Inside a vacuum interrupter, this conductor carries 630 A from the upper terminal to the fixed contact, and closes the hole in the vessel's end. It takes 25 kA for one second.

Its top face, on which the terminal's flat neck is clamped by an M12 screw, is the datum; depths count downward. The neck is 54 mm wide.

- Steel end cup: outer face at 6.5 mm, hole 35 mm. This joint must be vacuum-tight.
- Steel end shield: hole 28 mm, upper face at 39.6 mm.
- Contact: a 28 mm recess whose floor is at 94 mm.
- Threaded steel bush for the M12 screw: 15.94 mm across, 24 mm long, let into the top.

All are joined to it in one vacuum furnace run, which anneals cold-worked metal. The closed contacts press upward with 2,590 N. Nothing may give off gas inside for the life of the vessel. 1,500 a year.

Low resistance calls for copper, and the vacuum for an oxygen-free grade, which gives off little gas in the furnace or later. All its surfaces are round, so it is turned from bar.

The neighbours turn it into a stepped shaft. A 44 mm disc, 6.5 mm thick, lies on the end cup and gives the braze a ring 4.5 mm wide to seal. Below it, a 34.9 mm part fills the cup's hole and ends in a shoulder that sets the shield's height. From there 27.9 mm runs down into the contact. The diameters leave 0.04 mm all round for brazing metal.

The thinnest part has 612 mm². It carries 630 / 612 = 1.0 A/mm², and 2,590 N presses it with only 4 MPa, which soft copper bears.

A thread in soft copper would strip, so a bore 16 mm wide and 24.5 mm deep takes the steel bush. It ends within the thicker part, where 757 mm² of copper remain around it. The top face stays plain copper, as the terminal's neck on it is silvered.

The part in FreeCAD (millimetres):

```python
"""Fixed stem. Its terminal face lies at z = 0."""

import FreeCAD as App
import Part
from FreeCAD import Vector

THIN = 1.52
LOWER_Z, TERMINAL_SPACING = 205, 310
UPPER_Z = LOWER_Z + TERMINAL_SPACING
NECK_SEAT = 7
TUBE_L = 88
CUP_H = 14
CUP_HOLE = 35
BOTTLE_Z = 296
BOTTLE_H = 2 * (CUP_H + TUBE_L) + THIN
BOTTLE_TOP = BOTTLE_Z + BOTTLE_H
HOOD_T = 0.91
STEM_D = 28
STEM_DISC = 44
STEM_SEAT = 3
STEM_BORE = 16
STEM_BORE_L = 24.5
CONTACT_T = 12
FIXED_FACE = BOTTLE_Z + 109
FIXED_SHIELD_Z = BOTTLE_TOP - 34


def outline(corners):
    """A face in the XZ plane through corners (u, v)."""
    points = [Vector(u, 0, v) for u, v in corners]
    return Part.Face(Part.makePolygon(points + points[:1]))


top = UPPER_Z - NECK_SEAT
cup, shield, tip = BOTTLE_TOP - top, FIXED_SHIELD_Z + HOOD_T - top, FIXED_FACE + CONTACT_T - STEM_SEAT - top
stem = outline([(0, 0), (STEM_DISC / 2, 0), (STEM_DISC / 2, cup), (CUP_HOLE / 2 - 0.04, cup), (CUP_HOLE / 2 - 0.04, shield),
                (STEM_D / 2 - 0.04, shield), (STEM_D / 2 - 0.04, tip), (0, tip)])
stem = stem.revolve(Vector(0, 0, 0), Vector(0, 0, 1), 360)
stem = stem.cut(Part.makeCylinder(STEM_BORE / 2, STEM_BORE_L, Vector(0, 0, -STEM_BORE_L)))

result = stem
Part.show(result)
```
